A coded safety switch tells a laser machine whether its door is shut. The switch sits on the door frame; its actuator rides on the door and needs something solid to screw to.

- Door leaf: 2 mm steel sheet, painted, with nothing allowed to show on the outside.
- Actuator: foot 60 x 40 mm and 3 mm thick, 32 mm high overall, held by two M4 x 8 screws 44 mm apart on its centre line.
- With the door shut, the switch's face is 40 mm from the leaf's inner face. It senses up to 8 mm and must not be touched.
- The door is slammed many times a day.
- 120 a year.

Two millimetres of door sheet is too thin for an M4 thread, and through-screws would show outside. A small steel plate welded to the inside solves both.

Its thickness follows from the gap. The actuator is 32 mm high and the switch's face is 40 mm away, so a 6 mm plate leaves 2 mm: no contact, and well inside the 8 mm sensing range. The M4 x 8 screws pass 3 mm of foot and go 5 mm into the plate, so they stop short of the door sheet.

The plate is 64 by 40 mm. That is 2 mm longer than the actuator's foot at each end, which leaves an edge for the weld. S235 welds readily to the door. The outline is laser-cut and two M4 holes are tapped, 44 mm apart.

CAD program (build123d, mm):

```python
"""Actuator plate."""

from build123d import *

ACTUATOR_PLATE = 6
ACTUATOR_SCREWS = [(-22, 0), (22, 0)]
CUT = Mode.SUBTRACT


def block(x, y, z, mode=Mode.ADD):
    """A box; each size is a span, or a width about the origin."""
    spans = [s if isinstance(s, tuple) else (-s / 2, s / 2) for s in (x, y, z)]
    with Locations(tuple(sum(s) / 2 for s in spans)):
        Box(*(abs(b - a) for a, b in spans), mode=mode)


def boss(d, span, points=((0, 0),), plane=Plane.XY, mode=Mode.ADD):
    """Cylinders at points of a plane, over a span along its normal."""
    with Locations(*[plane.location * Pos(x, y, sum(span) / 2) for x, y in points]):
        Cylinder(d / 2, abs(span[1] - span[0]), mode=mode)


def holes(d, span, points=((0, 0),), plane=Plane.XY):
    boss(d, span, points, plane, CUT)


with BuildPart() as plate:
    block(64, 40, (0, ACTUATOR_PLATE))
    holes(4, (0, ACTUATOR_PLATE), ACTUATOR_SCREWS)

result = plate.part
```
